This plate carries a tube laser's rear chuck and feed drive along two rails. Datum: middle of the underside; x toward the cut, y rearward, in mm.

- Rail blocks 60 wide at (±220, ±470), each with four M8 on 40 x 40; the rear pair guides.
- Chuck's sole 25 up: M12 at x 41 and 85, y -250 and 200; 12 mm dowels at (63, -332) and (63, 90).
- Feed reducer on top at (-190, 342): four M8 on 130, eccentric bush 116 with collar 118 x 2, its seat 0.35 off toward -x.
- M6 for chain (-173, -280 ±52.5), air union (-202, ±14), pinion guard (-190 ±77, 325), and cover (both ends, y ±370).
- Oil distributor, M5 (-53 ±54, 215); oil brush, M10 (-10, 369.5); sensor, M12 x 1 (120, -391).
- Oil lines go down to the rail blocks through 16 mm holes (±138, ±409). M6 for cable and hose ties: (-160, -280), (-260, -55), (-260, 90), (-110, -392), (-40, 20), (-20, -325).
- Dust falls at x 170 to 285, into a drawer 390 wide that lies on the plate; cables rise at (-85, -280).
- Load 480 kg. Wheels pass 20 below.
- 200 a year.

Chuck, drive and rail blocks must keep their places to each other, so one plate holds them all and is machined on one portal mill. It is flame-cut from S235 and stress-relieved before milling, as it would otherwise warp when its skin is cut.

- **Guiding:** a lip 5 mm deep and 10 mm wide runs along the rear edge. The rear blocks lie against it; the front ones are free to follow their rail.
- **Thickness:** 25 mm sets the chuck's height. With all 480 kg at mid-span, the section beside the dust window sees 4,709 x 940 / 4 / 54,700 = 20 N/mm².
- **Block screws:** their heads are sunk 9 mm, which leaves 16 mm under them.
- **Windows:** one of 115 x 360 mm lies under the dust drawer and lets through what misses it or falls while it is out, one of 100 x 70 mm lets the cables up. Corners of 25 mm radius spare the plate sharp notches.

The plate measures 640 x 1,020 mm. Its working faces stay free of paint.

The model, in build123d:

```python
"""Carriage plate."""

import math
from collections import namedtuple
from build123d import *

Screws = namedtuple("Screws", "kind d length way points")
CAP = "Cap screw"
BUTTON = "Button screw"
TAPPING = "Tapping screw"
UP = (0, 0, 1)
DOWN = (0, 0, -1)
RIGHT = (1, 0, 0)
BACK = (0, 1, 0)


def both(half, middle=0):
    return (middle - half, middle + half)


def grid(xs, ys, zs=0):
    xs, ys, zs = [v if isinstance(v, (list, tuple)) else [v] for v in (xs, ys, zs)]
    return [(x, y, z) for x in xs for y in ys for z in zs]


def turned(x, y, angle):
    c, s = math.cos(math.radians(angle)), math.sin(math.radians(angle))
    return (x * c - y * s, x * s + y * c)


def circle(diameter, count, z=0, start=0):
    return [(*turned(diameter / 2, 0, start + 360 * k / count), z) for k in range(count)]


def square(side, z=0):
    return grid(both(side / 2), both(side / 2), z)


def facing(way, *points):
    """Places at the points, each with its z along the way."""
    return [Plane(point, z_dir=way).location for point in points]


AXIS_Z = 1190  # the tube's axis, over y = 0
TUBE_X = (985, 8260)
SHEET = 2
ALONG_X = Plane.YZ.location  # a piece's z along x, its y up
FLIP = Rot(180, 0, 0)
G_EIGHTH, G_QUARTER, G_HALF = 9.73, 13.16, 20.96  # ISO 228
ST = 4.8
ST_PILOT = 4
GLAND_D = 20  # cable gland M20 x 1.5
PITCH = {4: 0.7, ST: 1.6, 5: 0.8, 6: 1, 8: 1.25, 10: 1.5, 12: 1.75, 16: 2, GLAND_D: 1.5, 30: 3.5, G_EIGHTH: 0.907, G_QUARTER: 1.337, G_HALF: 1.814}
CLEARANCE = {4: 4.5, ST: 5.5, 5: 5.5, 6: 6.6, 8: 9, 10: 11, 12: 13.5, 16: 17.5}
COUNTERBORE = {4: 8, ST: 10, 5: 10, 6: 11, 8: 14, 10: 18, 12: 20}
BLOCK_H = 45
BLOCK_W = 60
BLOCK_HOLES = 40
PINION_R = 31.83
REDUCER_CIRCLE = 130
ECCENTRIC_D, ECCENTRIC_COLLAR, ECCENTRIC_THROW = 116, (118, 2), 0.35
REDUCER_SCREWS = Screws(CAP, 8, 25, DOWN, circle(REDUCER_CIRCLE, 4, -10, 45))
Guard = namedtuple("Guard", "half reach depth")  # inside, from a pinion's axis to the walls and toward the mesh
FEED_GUARD = Guard(60, 26, 44)
GUARD_FLANGE = 28
PIN_UNDER = 0.02
DOWEL_D = 12
DOWEL_SEAT = DOWEL_D - PIN_UNDER
METERS = (5, 6)
METER_PITCH = 16
METER_SCREWS, Y_METER_SCREWS = [Screws(CAP, 5, 30, UP, grid(both(count * METER_PITCH / 2 + 6), 0, 20)) for count in METERS]
BRUSH_THREAD = 10
BRUSH_OFF = 4.5
SENSOR_D = 12
SENSOR_L = 60
SENSOR_FREE = 8  # IEC 60947-5-2: a non-flush sensor stands twice its range out of the steel round it
MOUNT_STUD = Screws(CAP, 6, 8, UP, [(0, 0, 0)])
BED_TOP = 865
PAD_T = 20
CROSS = (100, 200, 5)
PAD_TOP = BED_TOP + PAD_T
LOWER_TOP = 377
CROSS_TOP = LOWER_TOP + CROSS[1]
CARRIAGE_X = 732
Y_RAIL_Y = 470
Y_RACK_Y = 374
Chain = namedtuple("Chain", "width height radius link")
Y_CHAIN = Chain(145, 50, 125, 56)
CHAIN_END_T = 6
CHAIN_END_GAP = 1
CHAIN_END_HOLE = 15
Y_CHAIN_Y, Y_CHAIN_RUNS = -280, (3304, 84)
Y_CHAIN_AT = Pos(490, Y_CHAIN_Y, CROSS_TOP + SHEET + Y_CHAIN.radius + Y_CHAIN.height / 2) * Rot(0, 0, 180)
Y_FLAG_Y = -391
CARRIAGE_AT = Pos(CARRIAGE_X, 0, PAD_TOP + BLOCK_H)
CARRIAGE_L, CARRIAGE_W, CARRIAGE_T = 640, 1020, 25
DATUM_Y, DATUM_LIP = Y_RAIL_Y + BLOCK_W / 2, 5
CARRIAGE_AXIS = AXIS_Z - PAD_TOP - BLOCK_H
Y_BLOCKS = [Pos(p) * Rot(0, 0, 180 * (p[0] > 0)) for p in grid(both(220), both(Y_RAIL_Y), -BLOCK_H)]  # their oil nipples face each other
DUST_WINDOW, CABLE_WINDOW = ((170, 285), both(180)), ((-135, -35), both(35, Y_CHAIN_Y))
Y_SENSOR_AT, Y_METER_AT, BRUSH_AT = Pos(120, Y_FLAG_Y, -SENSOR_FREE), Pos(-53, 215, CARRIAGE_T), Pos(-10, Y_RACK_Y - BRUSH_OFF, CARRIAGE_T)
OIL_HOLES = grid(both(138), both(409))
OIL_HOLE_D = 16
CARRIAGE_MOUNTS = {name: Pos(x, y, CARRIAGE_T) * Rot(0, 0, turn) for name, x, y, turn in (
    ("riser", -160, Y_CHAIN_Y, 0), ("near", -260, -55, 90), ("far", -260, 90, 90), ("air", -110, -392, 0), ("oil 1", -40, 20, 90), ("oil 2", -20, -325, 90))}
Y_DRIVE_AT = Pos(-190, Y_RACK_Y - PINION_R, CARRIAGE_T) * FLIP * Rot(0, 0, -90)
FEED_GUARD_AT = Y_DRIVE_AT * Pos(0, 0, CARRIAGE_T)
COVER_SCREWS = Screws(BUTTON, 6, 16, RIGHT, grid(CARRIAGE_L / 2 + SHEET, both(370), CARRIAGE_T / 2))
FOOT_PLATE_T = 25
REAR_AT = Pos(TUBE_X[0] - 5, 0, AXIS_Z) * ALONG_X
REAR_WALL_Z = (-137, -107)
REAR_BEARING = (115, 178, 240, 28)  # bore, roller circle, outside, width
REAR_TAIL = REAR_WALL_Z[0] - REAR_BEARING[3] - 5
ACTUATOR_H = 80
UNION_AT = Pos(0, 0, REAR_TAIL - 2 * ACTUATOR_H)
UNION_L = 90
STAY_T = 3
UNION_FOOT_SCREWS = Screws(CAP, 6, 12, BACK, grid(both(14), CARRIAGE_T - CARRIAGE_AXIS + STAY_T, -UNION_L - 30))
REAR_FOOT_AT = Pos(REAR_AT.position.X - 165, -60, PAD_TOP + BLOCK_H + CARRIAGE_T)
REAR_FOOT_SCREWS = Screws(CAP, 12, 45, UP, grid((-42, 2), (-190, 260), FOOT_PLATE_T))
REAR_DOWELS = grid(-20, (-272, 150))
FRONT_DRIVE_ANGLE = 45
MESH_TURNS = {"Y": 0, "W2": 0, "W1": FRONT_DRIVE_ANGLE + 180, "X": -90}  # where each pinion meshes, round its reducer's axis
CUT = Mode.SUBTRACT
LOW = (Align.CENTER, Align.CENTER, Align.MIN)


def block(xs, ys, zs, mode=Mode.ADD):
    """A box between two values on each axis."""
    with Locations((min(xs), min(ys), min(zs))):
        Box(*(abs(b - a) for a, b in (xs, ys, zs)), align=Align.MIN, mode=mode)


def disc(diameter, z0, z1, at=((0, 0),), mode=Mode.ADD):
    """A cylinder from z0 to z1 at each place."""
    with Locations(*at), Locations((0, 0, min(z0, z1))):
        Cylinder(diameter / 2, abs(z1 - z0), align=LOW, mode=mode)


def bore(diameter, z0, z1, at=((0, 0),)):
    disc(diameter, z0, z1, at, CUT)


def prism(sketch, axis, start, end, mode=Mode.ADD):
    """Extrudes a sketch in (y, z) along X, in (x, z) along Y, or in (x, y) along Z."""
    low, high = sorted((start, end))
    plane = {"X": Plane.YZ.offset(low), "Y": Plane.XZ.offset(-high), "Z": Plane.XY.offset(low)}[axis]
    extrude(plane * sketch, high - low, dir=plane.z_dir, mode=mode)


def outline(corners):
    """A polygon of (u, v) or (u, v, radius)."""
    with BuildSketch() as sketch:
        Polygon(*[c[:2] for c in corners], align=None)
        for corner in corners:
            if len(corner) > 2:
                fillet(sketch.vertices().sort_by_distance((*corner[:2], 0))[0], corner[2])
    return sketch.sketch


def rounded(us, vs, radius):
    return outline([(us[0], vs[0], radius), (us[1], vs[0], radius), (us[1], vs[1], radius), (us[0], vs[1], radius)])


def seats(screws, place=Location()):
    return [place * seat for seat in facing(screws.way, *screws.points)]


def drill(screws, place=Location()):
    """Clearance holes; place: where the screws' frame lies in the piece."""
    bore(CLEARANCE[screws.d], -screws.length, 0, seats(screws, place))


def sink(screws, place=Location(), depth=None):
    """Clearance holes with counterbores."""
    drill(screws, place)
    bore(COUNTERBORE[screws.d], 0, depth or 2 * screws.d, seats(screws, place))


def tap(screws, place=Location(), past=None):
    """Tapped or pilot holes, to three pitches past the screws' tips if not given."""
    bore(ST_PILOT if screws.kind == TAPPING else screws.d, -screws.length - (past or 3 * PITCH[screws.d]), 0, seats(screws, place))


def mount_holes(*places):
    """M6, for the studs of tie mounts."""
    for place in places:
        tap(MOUNT_STUD, place)


def block_screws(grip):
    return Screws(CAP, 8, grip + 9, UP, square(BLOCK_HOLES, BLOCK_H + grip))


def guard_screws(size):
    return Screws(CAP, 6, 12, UP, grid((size.reach - size.half) / 2, both(size.half + GUARD_FLANGE - 11), SHEET))


def chain_end_at(chain, runs, inner=False):
    """The face of the moving end's bracket, over the outer or the inner wall of the last link."""
    return Pos(-runs[1], 0, chain.radius) * Rot(180 * inner, 0, 0) * Pos(0, 0, chain.height / 2 + CHAIN_END_GAP + CHAIN_END_T)


def chain_end_screws(chain):
    kind, d, length = (CAP, 6, 60) if chain == Y_CHAIN else (BUTTON, 5, 10)
    return Screws(kind, d, length, UP, grid(CHAIN_END_HOLE, both(chain.width / 2 - 20), length - CHAIN_END_T))


def eccentric_at(axis):
    """In mid range, the bush's throw lies across the line to the mesh."""
    return Rot(0, 0, MESH_TURNS[axis]) * Pos(0, -ECCENTRIC_THROW)


def reducer_seat(axis, place, depth):
    """Planetary square 115: four M8, and the seat of the bush that takes its spigot. The pinion passes through the seat."""
    bore(ECCENTRIC_D, 0, depth, [place * eccentric_at(axis)])
    bore(ECCENTRIC_COLLAR[0], 0, ECCENTRIC_COLLAR[1], [place * eccentric_at(axis)])
    tap(REDUCER_SCREWS, place, depth)


def carriage_plate_blank(span):
    with BuildPart() as plate:
        prism(rounded(both(CARRIAGE_L / 2), both(CARRIAGE_W / 2), 8), "Z", *span)
        for window in (DUST_WINDOW, CABLE_WINDOW):
            prism(rounded(*window, 25), "Z", *span, CUT)
    return plate.part


here = CARRIAGE_AT.inverse()
with BuildPart() as plate:
    add(carriage_plate_blank((-DATUM_LIP, CARRIAGE_T)))
    block(both(CARRIAGE_L), (-CARRIAGE_W, DATUM_Y), (-DATUM_LIP, 0), CUT)
    for place in Y_BLOCKS:
        sink(block_screws(16), place)
    reducer_seat("Y", Y_DRIVE_AT, CARRIAGE_T)
    tap(REAR_FOOT_SCREWS, here * REAR_FOOT_AT, CARRIAGE_T)
    bore(DOWEL_SEAT, -CARRIAGE_T, 0, [here * REAR_FOOT_AT * Pos(point) for point in REAR_DOWELS])
    tap(UNION_FOOT_SCREWS, here * REAR_AT * UNION_AT)
    tap(Y_METER_SCREWS, Y_METER_AT)
    bore(OIL_HOLE_D, 0, CARRIAGE_T, OIL_HOLES)
    bore(BRUSH_THREAD, -CARRIAGE_T, 0, [BRUSH_AT])
    bore(SENSOR_D, 0, SENSOR_L, [Y_SENSOR_AT])  # M12 x 1
    mount_holes(*CARRIAGE_MOUNTS.values())
    tap(guard_screws(FEED_GUARD), FEED_GUARD_AT, CARRIAGE_T)
    sink(chain_end_screws(Y_CHAIN), here * Y_CHAIN_AT * chain_end_at(Y_CHAIN, Y_CHAIN_RUNS), CARRIAGE_T)
    for turn in (0, 180):
        tap(COVER_SCREWS, Rot(0, 0, turn))

result = plate.part
```
